- Spindle of a 16 g fan rotor at 15,000 rpm, running without a break.
- Datum: outer face of the lower bearing, z = 0, with the rotor above.
- Two ball bearings, 2.00 mm bore and 2.5 mm wide, at z = 0 to 2.5 and 12.5 to 15. Both inner rings must be free to slide.
- Below the lower bearing come a 0.2 mm shim and a DIN 6799 E-clip for a 1.5 mm groove, 0.4 mm thick. They hold the rotor against a 2 N spring.
- Nothing may reach below z = -2, where a second fan begins.
- The plastic hub is moulded round the upper end from z = 17.9. Its resin ends at z = 22.1 and must cover the shaft's tip.
- Motor torque does not pass through the shaft.
- Needed: 1,000,000 a year, for air of -10 to 70 °C.

Sliding inner rings call for a hard, accurate surface, so the shaft is 420 stainless steel, hardened and ground centreless. At 1.99 mm it leaves 0.01 mm in the bearings, and the spring can load both of them.

It is 22.5 mm long, from z = -1.4 to 21.1. That keeps 0.6 mm from the second fan and leaves 1 mm of resin over the top. A plain 2 mm end could pull out of the hub, so the wire is headed to 2.6 mm over the last 2 mm and knurled.

The clip's groove is 1.5 mm in diameter and 0.45 mm wide, and starts 0.8 mm from the lower tip, right where shim and clip end. The spring puts only 2 N / 1.77 mm² = 1.1 MPa on that section. Chamfers of 0.2 mm at both ends help the shaft into bearings and mould.

The part in CadQuery (millimetres):

```python
"""Shaft, drawn upward from its lower tip: z = 0 here is z = -1.4 in the brief.

FLOOR_Z (the lower bearing's outer face) and SHAFT_Z (the tip) are heights above the second fan, the brief's z = -2.
"""

import cadquery as cq

FLOOR_Z = 2
BEARING_BORE = 2
SHAFT_D = BEARING_BORE - 0.01  # the inner rings slide, so that the spring preloads both bearings
SHIM_T = 0.2
CLIP_GROOVE_D = 1.5
CLIP_T = 0.4
CLIP_GROOVE_W = 0.45
SHAFT_Z, SHAFT_L, SHAFT_CHAMFER, SHAFT_HEAD_D, SHAFT_HEAD = 0.6, 22.5, 0.2, 2.6, 2
CLIP_AT = FLOOR_Z - SHIM_T - CLIP_T - SHAFT_Z


def ring(bore, outside, height):
    return cq.Workplane("XY").circle(outside / 2).circle(bore / 2).extrude(height)


head = (  # knurled, anchors the shaft in the hub
    cq.Workplane("XY")
    .workplane(offset=SHAFT_L - SHAFT_HEAD)
    .circle(SHAFT_HEAD_D / 2)
    .extrude(SHAFT_HEAD)
)

shaft = (
    cq.Workplane("XY")
    .circle(SHAFT_D / 2)
    .extrude(SHAFT_L)
    .union(head)
    .faces("<Z or >Z")
    .edges()
    .chamfer(SHAFT_CHAMFER)
    .cut(ring(CLIP_GROOVE_D, SHAFT_HEAD_D, CLIP_GROOVE_W).translate((0, 0, CLIP_AT)))
)

result = shaft
```
